The first-stage rotor of an oil-sealed vane pump takes 1.2 N m from the motor coupling at 1,400 r/min, drives two vanes and passes torque on to the second stage; gas pressure loads it sideways with 138 N. In mm along the shaft from the middle plate's face, it has a Ø22 bearing from −10 to 0, a chamber from 0 to 32, a Ø18 bearing from 32 to 50.5, a lip seal from 52 to 59, and a Ø12 hub with a 4 × 4 × 10 key from 62 to 76, where the coupling's rubber begins. The chamber is a Ø50 bore centred 3.5 below the shaft, to be sealed at the top by a 0.03 gap; the vanes are 6.44 thick and 31.84 wide, a 6.4 thick, 13 wide drive tongue enters the inner end by up to 6.5, and 3,000 rotors are made a year.

Chamber and gap give the body: 50 − 2 × (3.5 + 0.03) = 42.94 mm in diameter, and 31.94 mm long for 0.06 mm of end play. It is turned in one piece with its journals from quenched and tempered 42CrMo4, hardened where the seal's lip runs, then ground. Both journals have 0.03 mm of clearance.

Both journals have an undercut to DIN 509, F 0.6 × 0.3, at the root. In a sharp corner a wheel leaves a radius of 0.2 mm or more, and with 0.015 mm of room round the journal and 0.03 mm at the face, anything above 0.08 mm would ride on the square edge of the plate's bore. The undercut is 2.5 mm long and, with the 0.5 mm chamfer at the journal's end, leaves 10 − 2.5 − 0.5 = 7 mm of the inner bearing. Even if that took all the load, it would see 138 / (22 × 7) = 0.90 MPa, which is little. Outside the undercuts, the body's end faces keep at least 8.7 mm of flat land to seal on the plates.

The 6.5 mm vane slot is a window right through the body, closed at both ends by unsplit journals, which hold the two halves together. It runs 0.2 mm into each journal, so that the vanes bear on the end plates and not on the journals.

A blind socket, 18 × 6.5 mm and 6.5 mm deep, takes the drive tongue with room to slide. At the other end the key carries 1,200 / 6 = 200 N. The 18 mm journal ends in a slim taper that leads it into the seal.

CAD program (OpenSCAD, mm):

```openscad
// High rotor.

$fn = 96;

RUN = 0.03;
LEAD = 0.5;  // lead-in chamfer
BORE_D = 50;
OFFSET = 3.5;
SEAL_GAP = 0.03;
END_PLAY = 0.06;
ROTOR_D = BORE_D - 2 * (OFFSET + SEAL_GAP);
DRIVE_T = 12;
HIGH_T = 32;
HIGH_X = -DRIVE_T - HIGH_T;
JOURNAL_D = 18;
// the journal in the middle plate, and the socket in it
INNER_D = 22;
INNER_L = 10;
LINK_SLOT = 18;
TONGUE_L = 6.5;
SLOT = 6.5;
SLOT_RELIEF = 0.2;
// undercut DIN 509 F 0.6 x 0.3 at a journal's root, its radius drawn in three flats;
// each point is measured from the corner: out from the journal, and along it
UNDERCUT = [[0, 2.5], [-0.3, 1.38], [-0.3, 0.4], [-0.22, 0.1], [0, -0.12], [0.38, -0.19], [1.77, 0]];
JAW_X = 32;
PUMP_HUB_L = 14;
PUMP_SHAFT = 12;
KEY_L = 10;
KEY = [4, 2.5];  // DIN 6885: width, depth in the shaft

HIGH_W = HIGH_T - END_PLAY;
JOURNAL_END = JAW_X - PUMP_HUB_L - HIGH_X - END_PLAY / 2;
SHAFT_END = JAW_X - HIGH_X - 0.5;
KEY_Z = JAW_X - PUMP_HUB_L / 2 - HIGH_X;

eps = 0.01;

// A slot along y, by its overall length.
module slot(length, width) {
    hull()
        for (s = [-1, 1])
            translate([0, s * (length - width) / 2])
                circle(d = width);
}

module rotor_body() {
    inner_r = (INNER_D - RUN) / 2;
    journal_r = (JOURNAL_D - RUN) / 2;
    shaft_r = (PUMP_SHAFT - 0.02) / 2;

    rotate_extrude()
        polygon([
            [0, -INNER_L],
            [inner_r - LEAD, -INNER_L],
            [inner_r, -INNER_L + LEAD],
            for (p = UNDERCUT) [inner_r + p[0], -p[1]],
            [ROTOR_D / 2, 0],
            [ROTOR_D / 2, HIGH_W],
            for (k = [len(UNDERCUT) - 1 : -1 : 0]) [journal_r + UNDERCUT[k][0], HIGH_W + UNDERCUT[k][1]],
            // lead-in for the bearing and the seal's lip
            [journal_r, JOURNAL_END - 1.5],
            [journal_r - 0.8, JOURNAL_END],
            [shaft_r, JOURNAL_END],
            [shaft_r, SHAFT_END - LEAD],
            [shaft_r - LEAD, SHAFT_END],
            [0, SHAFT_END]
        ]);
}

module link_socket() {
    translate([0, 0, -INNER_L - eps])
        linear_extrude(TONGUE_L + eps)
            slot(LINK_SLOT, SLOT);
}

module vane_slot() {
    translate([-SLOT / 2, -BORE_D / 2, -SLOT_RELIEF])
        cube([SLOT, BORE_D, HIGH_W + 2 * SLOT_RELIEF]);
}

module keyway() {
    translate([PUMP_SHAFT / 2 - KEY[1], 0, KEY_Z])
        rotate([90, 0, 90])
            linear_extrude(KEY[1] + eps)
                slot(KEY_L, KEY[0]);
}

difference() {
    rotor_body();
    vane_slot();
    link_socket();
    keyway();
}
```
